Power for a robot wrist's tilt axis travels along the forearm in this tube, at up to 2,000 rpm and 15.5 N m, while a separate 12 mm shaft on bushes of 15.6 mm turns inside it at up to 3,850 rpm. Measured forward from the front face of the driving gear, whose 24 mm bore is 27 mm deep and has a 4 mm keyway, it runs through a 24 mm lip seal at 118 to 125 mm and slides blind into the wrist's hollow shaft, which has a 24 mm bore from 703 to 739 mm and then an internal spline of module 0.5 and 45 teeth up to 760 mm. Its front end also holds a 12 × 16 × 3 seal for the inner shaft; it works in grease, and 1,500 are needed a year.

Bushes and seal inside ask for a 16 mm bore, and the gear for 24 mm outside, so I saw 25 mm C45 tube with a 4.5 mm wall to 785 mm. The outside is turned and then ground to 23.96 mm, which leaves a wall of 4 mm.

Torque is easily carried. The key seat leaves about 1.5 mm of wall, and even there the shear is near 17 MPa. Whirl matters more at this length: with the inner shaft's mass added I reckon about 4,700 rpm, more than twice the tube's own speed. It is only 1.2 times the 3,850 rpm at which the inner shaft can shake the tube, so that shaft must be straight.

The last 20 mm carries the hobbed spline. Its crest is 23.5 mm, so it passes through the wrist shaft's plain bore before it engages. The ground part follows it into that bore and centres the joint. Behind the teeth a neck of 21.1 mm lets the hob run out.

Tapered ends help the tube into gear and wrist. The track under the lip seal is induction-hardened before grinding.

CAD program (build123d, mm):

```python
"""Drive tube, with z pointing forward; z = 0 is its rear end, 26 behind the front face of the driving gear."""

import math
from collections import namedtuple
from build123d import *

def record(name, needed, **optional):
    return namedtuple(name, [*needed.split(), *optional], defaults=optional.values())


def polar(radius, angle, centre=(0, 0)):
    return centre[0] + radius * math.cos(math.radians(angle)), centre[1] + radius * math.sin(math.radians(angle))


def oblong(u0, u1, v0, v1, radius=0):
    return [(u0, v0, radius), (u1, v0, radius), (u1, v1, radius), (u0, v1, radius)]


def centred(width, height, radius=0, at=(0, 0)):
    return oblong(at[0] - width / 2, at[0] + width / 2, at[1] - height / 2, at[1] + height / 2, radius)


def swapped(points):
    return [(v, u, *rest) for u, v, *rest in points[::-1]]


def top(z, x=0, y=0): return Plane((x, y, z), (1, 0, 0), (0, 0, 1))


def front(x, y=0, z=0): return Plane((x, y, z), (0, 1, 0), (1, 0, 0))


def left(y, x=0, z=0): return Plane((x, y, z), (0, 0, 1), (0, 1, 0))


def spun(plane, angle): return Plane(plane.location * Rot(0, 0, angle))


Teeth = record("Teeth", "module count start end")
FOREARM_LENGTH = 1016
DRAFT = 1
STOCK = 3
LEAD_IN = 0.5
RUN_OUT = 0.5  # what a reamer leaves at the floor of a blind seat
EDGE_BREAK = 0.5  # on cut edges that a hand meets
PLAY = 0.04
PRESS = 0.03
BACKLASH = 0.1
PRESSURE_ANGLE = 20
KEYS = {3: (3, 1.8), 4: (4, 2.5), 5: (5, 3), 6: (6, 3.5), 8: (7, 4)}  # DIN 6885: height, depth in the shaft


def tip(teeth):
    return teeth.module * (teeth.count + 2)


DRIVE_TUBE, DRIVE_TUBE_WALL, DRIVE_TUBE_SPAN = 24, 4, (121, FOREARM_LENGTH - 110)
DRIVE_SHAFT_SPAN = (84, FOREARM_LENGTH - 82)
DRIVE_KEY = (4, 14)
DRIVE_KEY_AT = 10
DRIVE_TAPER, SPLINE_NECK, NECK_DEPTH, NECK_BLEND = (0.45, 1.5), 6, 1.2, 4  # the neck lets the hob run out
TUBE_LENGTH, SHAFT_LENGTH = (end - start for start, end in (DRIVE_TUBE_SPAN, DRIVE_SHAFT_SPAN))
TUBE_SPLINE = Teeth(0.5, 45, TUBE_LENGTH - 20, TUBE_LENGTH)
SPLINE_PLAY = 0.03


def grown(corners, by):
    """The outline moved outward all round."""
    out = []
    for a, b, c in zip(corners[-1:] + corners[:-1], corners, corners[1:] + corners[:1]):
        u, v = (Vector(*q[:2]) - Vector(*p[:2]) for p, q in ((a, b), (b, c)))
        u, v = u.normalized(), v.normalized()
        point = Vector(*b[:2]) + Vector(u.Y + v.Y, -u.X - v.X) * (by / (1 + u.dot(v)))
        out.append((point.X, point.Y, b[2] and max(b[2] + math.copysign(1, u.cross(v).Z) * by, 2)))
    return out


def blends(corners):
    """Start, middle and end of the arc at each corner."""
    out = []
    for a, b, c in zip(corners[-1:] + corners[:-1], corners, corners[1:] + corners[:1]):
        corner, radius = Vector(*b[:2]), b[2]
        u, v = (Vector(*a[:2]) - corner).normalized(), (Vector(*c[:2]) - corner).normalized()
        half = math.acos(max(u.dot(v), -1)) / 2
        run = radius / math.tan(half)
        out.append((corner + u * run, corner + (u + v).normalized() * (radius / math.sin(half) - radius), corner + v * run) if radius else (corner,) * 3)
    return out


def sketch(corners, plane=Plane.XY):
    arcs, edges = blends([(*c, 0)[:3] for c in corners]), []
    for (start, middle, end), (following, _, _) in zip(arcs, arcs[1:] + arcs[:1]):
        if (end - start).length > 1e-6:
            edges.append(Edge.make_three_point_arc(start, middle, end))
        if (following - end).length > 1e-6:
            edges.append(Edge.make_line(end, following))
    return Face(Wire(edges)).moved(plane.location)


ACROSS = {"x": front(0), "y": left(0), "z": top(0)}


def across(axis):
    return ACROSS[axis] if isinstance(axis, str) else axis


def drafted(height):
    """How far a cast wall leans in over a height."""
    return abs(height) * math.tan(math.radians(DRAFT))


def levels(start, end, parting):
    """Heights of a drafted body's sections, and how far each lies inside the outline at the parting."""
    if parting is None:
        return [(start, 0), (end, 0)]
    widest = min(max(parting, start), end)
    return [(h, drafted(h - widest)) for h in sorted({start, widest, end})]


def slab(axis, corners, start, end, parting=None, edges=(0, 0)):
    """An outline extruded along an axis, with draft from the parting and rounded edges at its two ends."""
    plane, corners = across(axis), swapped(corners) if isinstance(axis, str) and axis == "y" else corners
    with BuildPart() as body:
        if parting is None:
            extrude(sketch(corners, plane.offset(start)), end - start, dir=plane.z_dir)
        else:
            loft([sketch(grown(corners, -lean), plane.offset(h)) for h, lean in levels(start, end, parting)], ruled=True)
        for height, radius in zip((start, end), edges):
            if radius:
                fillet([e for e in body.edges() if abs(plane.to_local_coords(e @ 0.5).Z - height) < 1e-4], radius)
    return body.part


def spindle(axis, profile, at=(0, 0)):
    """A closed profile (radius, height, blend) revolved about an axis."""
    plane = across(axis)
    centre = plane.from_local_coords(at)
    with BuildPart() as body:
        revolve(sketch(profile, Plane(centre, plane.x_dir, -plane.y_dir)), Axis(centre, plane.z_dir))
    return body.part


def remove(*bodies):
    add(list(bodies), mode=Mode.SUBTRACT)


Seat = record("Seat", "name plane diameter", depth=0, fit=False, inner=0, above=STOCK + 1)  # a round face or bore
Holes = record("Holes", "name plane points diameter depth", thread=0, tapped=0, flat=False, reamed=False, above=0, pitch=0)  # pitch: of a fine thread
Groove = record("Groove", "name plane diameter depth width", cutter=20, outside=False, lines=(), approach=25)  # cut sideways with a disc
Slot = record("Slot", "name plane length width depth", fit=False)
Chamfer = record("Chamfer", "name plane", diameter=0, outlines=())  # breaks the outer edge of a cut face; its outlines may overlap
DRILL_POINT = 140


def hole_profile(holes):
    r = holes.diameter / 2
    point = 0 if holes.flat else r / math.tan(math.radians(DRILL_POINT / 2))
    mouth = [(r, -holes.tapped), (holes.thread / 2, -holes.tapped), (holes.thread / 2, holes.above)] if holes.thread else [(r, holes.above)]
    step = [(r - RUN_OUT / 2, -holes.depth), (r - RUN_OUT / 2, RUN_OUT - holes.depth), (r, RUN_OUT - holes.depth)]
    return [(0, -holes.depth - point), *(step if holes.flat and holes.reamed else [(r, -holes.depth)]), *mouth, (0, holes.above)]


def chips(cut):
    """The solids that a machined feature takes away."""
    if isinstance(cut, Holes):
        return [spindle(cut.plane, hole_profile(cut), at) for at in cut.points]
    if isinstance(cut, Seat):
        r, inner = cut.diameter / 2, cut.inner / 2
        wall = [(r, -LEAD_IN), (r + LEAD_IN, 0), (inner, 0)] if cut.fit else [(r, cut.above), (inner, cut.above)]
        return [spindle(cut.plane, [(inner, -cut.depth), (r, -cut.depth), *wall])]
    if isinstance(cut, Slot):
        return [slab(cut.plane, centred(cut.length, cut.width, cut.width / 2), -cut.depth, 1)]
    if isinstance(cut, Chamfer):
        r, flank = cut.diameter / 2, ((EDGE_BREAK, -2 * EDGE_BREAK), (-2 * EDGE_BREAK, EDGE_BREAK))
        (_, low), (_, high) = flank
        if r:
            return [spindle(cut.plane, [*[(r + out, height) for out, height in flank], (r + 1, high), (r + 1, low)])]
        first, *others = [slab(cut.plane, grown(outline, 1), low, high) for outline in cut.outlines]
        kept = [Solid.make_loft([sketch(grown(outline, out), cut.plane.offset(height)).outer_wire() for out, height in flank], ruled=True) for outline in cut.outlines]
        return [first + others - kept]
    if isinstance(cut, Groove):
        r, low, high = cut.diameter / 2, -cut.depth - cut.width, -cut.depth
        if cut.lines:
            return [slab(spun(cut.plane, angle), centred(cut.cutter, cut.cutter + run, cut.cutter / 2, (r + cut.cutter / 2, 0)), low, high) for angle, run in cut.lines]
        return [spindle(cut.plane, oblong(*((r, r + cut.cutter) if cut.outside else (0, r)), low, high))]
    face = slab(cut.plane, cut.outline, -cut.depth, cut.above)
    return [face - slab(cut.plane, grown(cut.outline, -cut.width), -cut.depth - 1, cut.above + 1) if cut.width else face]


def machine(cuts):
    for cut in cuts:
        add(chips(cut), mode=Mode.SUBTRACT, clean=False)


def half_gap(module, count, backlash, r):
    """Half the angle between two involute flanks at a radius, in radians."""
    angle = math.radians(PRESSURE_ANGLE)
    base = module * count / 2 * math.cos(angle)
    roll = math.acos(base / max(r, base))
    return (math.pi / 2 + backlash) / count + math.tan(roll) - roll - math.tan(angle) + angle


def tooth_gap(module, count, backlash):
    """The gap between two involute teeth, about the x axis."""
    root, beyond = module * (count / 2 - 1.25), module * (count / 2 + 1.15)
    upper = [Vector(polar(r, math.degrees(half_gap(module, count, backlash, r)))) for r in (root + (beyond - root) * k / 6 for k in range(7))]
    lower = [Vector(p.X, -p.Y) for p in upper]
    peak = Vector(beyond + module, 0)
    return Face(Wire([Edge.make_spline(lower), Edge.make_line(lower[-1], peak), Edge.make_line(peak, upper[-1]),
                      Edge.make_spline(upper[::-1]), Edge.make_three_point_arc(upper[0], (root, 0), lower[0])]))


def hob(teeth, backlash=BACKLASH):
    """Spur teeth, one of them centred on the x axis."""
    gap = Solid.extrude(tooth_gap(teeth.module, teeth.count, backlash / teeth.module).moved(Pos(0, 0, teeth.start)), (0, 0, teeth.end - teeth.start))
    with PolarLocations(0, teeth.count, 180 / teeth.count):
        add(gap, mode=Mode.SUBTRACT, clean=False)


def beside(diameter, height):
    """The plane that touches a shaft on its key's side."""
    return Plane((diameter / 2, 0, height), (0, 0, 1), (1, 0, 0))


def key_seat(diameter, height, key):
    return Slot("key seat", beside(diameter, height), key[1], key[0], KEYS[key[0]][1])


def drive_key_seat(diameter):
    return key_seat(diameter, DRIVE_KEY_AT, DRIVE_KEY)._replace(width=DRIVE_KEY[0] - PRESS)


def drive_profile(diameter, spline):
    """The ground outside and the spline's crest, each tapered at its end to lead it in."""
    r, crest, (drop, run) = (diameter - PLAY) / 2, tip(spline) / 2, DRIVE_TAPER
    return [(r - drop, 0), (r, run), (r, spline.start - SPLINE_NECK), (crest, spline.start), (crest, spline.end - 2 * LEAD_IN), (crest - 0.2, spline.end)]


def spline_neck(spline):
    """Radius, from and to."""
    return tip(spline) / 2 - NECK_DEPTH, spline.start - SPLINE_NECK, spline.start


diameter = DRIVE_TUBE
spline = TUBE_SPLINE
bore = DRIVE_TUBE - 2 * DRIVE_TUBE_WALL

neck, start, end = spline_neck(spline)
with BuildPart() as part:
    add(spindle("z", [(bore / 2, 0), *drive_profile(diameter, spline), (bore / 2, spline.end)]))
    remove(spindle("z", oblong(neck, neck + diameter, start - NECK_BLEND, end + NECK_BLEND, NECK_BLEND)))
    machine([drive_key_seat(diameter)])
    hob(spline, SPLINE_PLAY)

result = part.part
```
